Under the tail of a small belly-landing aircraft stands a fin that touches the grass first. This piece, inside the fuselage, locates the fin and backs the belly joint between the two ABS half shells. x is forward from the propeller, z up from the thrust line, y from the centre plane.

- The fin has a tongue 64 mm long (x 180 to 244) and 6 mm thick, which comes up through the belly to z −60.
- The shells leave a slot for it, 6.2 mm wide, from x 178 to 246.
- Belly outside: z −70.8 at x 180, −72.7 at x 244; wall 1.1 to 1.3 mm.
- Side force 12 N. The fin's 20 mm wide foot on the belly takes the tilting moment.
- The joint's next backing strip starts at x 258. Motor wires pass above z −45.
- Needed: 150 a year.

The seat has two jobs, a socket and a seam strip, and one printed PA12 piece does both. It follows the curved belly without a tool.

The socket is 64.2 × 6.2 mm inside, which leaves 0.1 mm of epoxy round the tongue. It is open at the top, so trapped air and surplus glue can escape. Its walls are 1.2 mm at the sides and 1.4 mm at the ends, and stand 8 to 10 mm above the strip. If one side wall took the whole 12 N at its top edge, that is 0.19 N per millimetre of length and about 8 MPa at its root, which PA12 carries easily.

The strip is 1 mm thick and runs from x 130 to 256, so the shells stay tied together ahead of and behind the slot that interrupts their joint. It is 18 to 24 mm wide, because the slot takes 6.2 mm out of the middle.

The model, in build123d:

```python
"""Fin seat. Seam strip with the socket of the fin's tongue."""

import functools
import math
from build123d import *

FIT = 0.1  # adhesive line at printed and laser-cut faces
HULL = [(53, 24.5, -24, 25, 2.0), (82, 30, -42, 36, 2.2), (130, 38, -63, 42, 2.5), (200, 45, -72, 46, 2.6), (300, 52, -73, 51, 2.6), (450, 61, -73, 62, 2.6), (600, 68, -72, 72, 2.6),
        (750, 70, -71, 77, 2.6), (860, 70, -69, 78, 2.6), (950, 67, -66, 76, 2.5), (1010, 60, -60, 70, 2.4), (1055, 48, -48, 57, 2.2), (1082, 34, -32, 40, 2.1), (1096, 21, -18, 24, 2.0)]
HULL_DRAFT = 2  # each half leans in from the seam
SHELL_WALL, SEAM_WALL, CORNER_WALL = 1.12, 1.3, 1.0
WALLS = [(0, SHELL_WALL), (12, SEAM_WALL), (45, CORNER_WALL), (90, SHELL_WALL), (145, CORNER_WALL), (172, SEAM_WALL), (180, SHELL_WALL)]  # turn round the section, wall
LINING = 1.44  # depth under the outside at which frames and strips begin
STRIP, STRIP_SPREAD = 1.0, 8  # seam strips: thickness, degrees to each side of the seam
KEEL_SLOT_HALF = 3.1
FIN_TONGUE, FIN_TONGUE_TOP = (180, 244), -60
CUT, KEEP = Mode.SUBTRACT, Mode.INTERSECT


def smooth(rows, x):
    """The row at x, on curves that pass through the given rows without overshoot and run on straight past the ends."""
    rates = [[(v - u) / (b[0] - a[0]) for u, v in zip(a, b)] for a, b in zip(rows, rows[1:])]
    slopes = [rates[0], *([2 * p * q / (p + q) if p * q > 0 else 0 for p, q in zip(a, b)] for a, b in zip(rates, rates[1:])), rates[-1]]
    if not rows[0][0] < x < rows[-1][0]:
        k = 0 if x <= rows[0][0] else -1
        return [value + slope * (x - rows[k][0]) for value, slope in zip(rows[k], slopes[k])][1:]
    k = max(i for i, row in enumerate(rows) if row[0] <= x)
    h = rows[k + 1][0] - rows[k][0]
    t = (x - rows[k][0]) / h
    return [(1 + 2 * t) * (1 - t) ** 2 * a + t * (1 - t) ** 2 * h * p + t * t * (3 - 2 * t) * b + t * t * (t - 1) * h * q for a, b, p, q in zip(rows[k], rows[k + 1], slopes[k], slopes[k + 1])][1:]


def steps(start, end, count):
    return [start + (end - start) * k / count for k in range(count + 1)]


def curve(points):
    return Edge.make_spline(points, parameters=list(range(len(points))))


def strip(outer, inner):
    """The closed outline between two curves that run the same way."""
    return Wire([curve(outer), Edge.make_line(outer[-1], inner[-1]), curve(inner[::-1]), Edge.make_line(inner[0], outer[0])])


def block(x0, x1, y0, y1, z0, z1, mode=Mode.ADD):
    with Locations(((x0 + x1) / 2, (y0 + y1) / 2, (z0 + z1) / 2)):
        Box(abs(x1 - x0), abs(y1 - y0), abs(z1 - z0), mode=mode)


def hull_skin(x, turn):
    half, keel, spine, n = smooth(HULL, x)
    across, up = math.sin(math.radians(turn)), -math.cos(math.radians(turn))
    reach = (abs(across) ** n + abs(up) ** n) ** (-1 / n)
    y = half * reach * across
    return Vector(x, y, (spine + keel) / 2 + ((spine - keel) / 2 - abs(y) * math.tan(math.radians(HULL_DRAFT))) * reach * up)


def hull_normal(x, turn):
    return (hull_skin(x, turn + 0.05) - hull_skin(x, turn - 0.05)).cross(hull_skin(x + 0.1, turn) - hull_skin(x - 0.1, turn)).normalized()


def hull_point(x, turn, depth=0.0):
    """The point of section x that lies depth under the outside. turn: 0 at the keel, 90 at the left flank, 180 at the spine, negative on the right."""
    n = hull_normal(x, turn)
    return hull_skin(x, turn) - Vector(0, n.Y, n.Z) * (depth / (n.Y ** 2 + n.Z ** 2))


def hull_flank(x, depth=0.0, inside=False):
    """The left half of section x, depth under the shell's outside or under its inside."""
    return [hull_point(x, turn, depth + inside * smooth(WALLS, turn)[0]) for turn in steps(0, 180, 16)]


def hull_section(x, depth=0.0):
    left = hull_flank(x, depth)
    return Wire([curve(left), curve([Vector(p.X, -p.Y, p.Z) for p in left[::-1]])])


def hull_stations(start, end, density=19):
    """Sections from start to end, closer together toward nose and tail."""
    spread = lambda x: math.acos(min(max((573 - x) / 528, -1), 1))
    return [573 - 528 * math.cos(a) for a in steps(spread(start), spread(end), max(4, round((spread(end) - spread(start)) * density)))]


@functools.cache
def hull(depth, start, end):
    """The fuselage between two sections, depth under its outside."""
    return Solid.make_loft([hull_section(x, depth) for x in hull_stations(start, end)])


def band(start, end, turn, spread, depth=LINING, thickness=STRIP, rise=lambda x: 0):
    """A strip that follows the fuselage from start to end, spread degrees to each side of turn."""
    arc = lambda x, under: [hull_point(x, t, under - rise(x)) for t in steps(turn - spread, turn + spread, 2 * max(3, round(spread / 8)))]
    return Solid.make_loft([strip(arc(x, depth), arc(x, depth + thickness)) for x in hull_stations(start, end, 40)])


rear, front = FIN_TONGUE
with BuildPart() as seat:
    block(rear - 1.5, front + 1.5, -KEEL_SLOT_HALF - 1.2, KEEL_SLOT_HALF + 1.2, -80, FIN_TONGUE_TOP)
    add(hull(LINING + STRIP / 2, rear - 10, front + 10), mode=KEEP)
    add(band(rear - 50, front + 12, 0, STRIP_SPREAD + 6))
    block(rear - FIT, front + FIT, -KEEL_SLOT_HALF, KEEL_SLOT_HALF, -80, FIN_TONGUE_TOP + 1, CUT)

result = seat.part
```
